- Closes the underside of a drone's motor pod and carries the motor controller inside it, 350 g. 600 a year.
- Datum: rotor axis; x outward along the arm, y across (mm).
- Pod's outline, corners: (71, ±33), (29, ±69), (-30, ±69), (-78, ±40). M4 threads at (64, 0), (0, ±62), (-63, ±40). The arm's clamp begins at x = -78 and stands 4 mm down past the pod's underside.
- Controller: base 64 x 96 with corners rounded by 5 mm, lying on the lid; M4 threads at (38, 34) and (-38, -34). Two banks of fins stand 9 mm down from it, over x ±29 and y 26.4 to 45.6 on either side. They must reach the rotor's wash.
- Navigation lamp below: M12 stud at (45, 0).
- Spray and grit from below; 7 N from the controller at a 2 g landing.

With only 7 N to carry, the lid can be a flat sheet. 5052 resists spray well and is laser-cut in one go, with no bends and no tool to pay for.

At 2 mm thick it lets 7 of the fins' 9 mm stand out below. The fins pass through two windows of 60 x 21 mm, with about 1 mm to spare all round. The controller's base overlaps each window's outer edges by 1.5 to 2 mm, so it closes them itself. At the outer corners the base is rounded, and would cover a square window by only 0.4 mm, which the screws' 0.25 mm of play and small errors can use up. The windows' corners are therefore rounded by 2 mm: that gives 1.2 mm of cover and still leaves 0.5 mm to the fins.

The edge is set 0.5 mm inside the pod's outline, so that small errors don't leave a sharp corner standing out, or press the lid against the arm's clamp. Screw holes are 4.5 mm for M4, five to the pod and two to the controller, and the lamp's hole is 12.5 mm.

Since the controller is screwed to the lid, both come off together for service. The sheet is deburred and anodised.

The model, in build123d:

```python
"""Front pod lid."""

from functools import cache
from math import atan2
from build123d import *

SIDES = (1, -1)
CLEAR = {3: 3.4, 4: 4.5, 5: 5.5, 6: 6.6, 8: 9}  # ISO 273 clearance holes
POD_PLAN = [(71, 33), (29, 69), (-30, 69), (-78, 40)]
POD_LID = 2
POD_SCREWS = [(64, 0), (0, 62), (0, -62), (-63, 40), (-63, -40)]
BEACON_X = 45
STUD_D = 12
ESC_SCREWS = [(38, 34), (-38, -34)]
SPRAY_SOCKET = (-22, 13)
FIN_L = 58
FIN_YS = range(27, 46, 3)
WINDOW_R = 2  # keeps the windows' corners under the controller's rounded base
WEDGE_SCREWS = [(x, y) for x in (-55, 38) for y in (-15, 15)]
WEDGE_DUCT_X = -43.5
CLINCH_HOLE = {3: 4.2, 4: 5.4}


def both(half):
    """An outline from its +Y half."""
    return [*half, *((x, -y) for x, y in reversed(half) if y)]


def rectangle(xs, ys):
    return [(xs[0], ys[0]), (xs[1], ys[0]), (xs[1], ys[1]), (xs[0], ys[1])]


def inset(outline, by):
    """A convex outline with every side moved inward."""
    face = Face(Wire.make_polygon(outline))
    corners = [v.center() for v in face.outer_wire().offset_2d(-by, kind=Kind.INTERSECTION).vertices()]
    middle = face.center()
    return [(p.X, p.Y) for p in sorted(corners, key=lambda p: atan2(p.Y - middle.Y, p.X - middle.X))]


def lid_holes(atomizer):
    found = [(p, CLEAR[4]) for p in POD_SCREWS + ESC_SCREWS]
    return found + ([(p, CLINCH_HOLE[4]) for p in WEDGE_SCREWS] + [((WEDGE_DUCT_X, 0), 25), (SPRAY_SOCKET, 13)] if atomizer else [((BEACON_X, 0), STUD_D + 0.5)])


def lid_windows():
    """The controller's fins stand out through these."""
    return [rectangle((-FIN_L / 2 - 1, FIN_L / 2 + 1), sorted((k * (FIN_YS[0] - 1.5), k * (FIN_YS[-1] + 1.5)))) for k in SIDES]


def lid_outline():
    return inset(both(POD_PLAN), 0.5)


def pod_lid(atomizer):
    with BuildPart() as lid:
        with BuildSketch():
            Polygon(*lid_outline(), align=None)
            for window in lid_windows():
                with BuildSketch(mode=Mode.SUBTRACT) as opening:
                    Polygon(*window, align=None)
                    fillet(opening.vertices(), WINDOW_R)
            for at, d in lid_holes(atomizer):
                with Locations(at):
                    Circle(d / 2, mode=Mode.SUBTRACT)
        extrude(amount=POD_LID)
    return lid.part


@cache
def make_front_pod_lid():
    return pod_lid(False)


result = make_front_pod_lid()
```
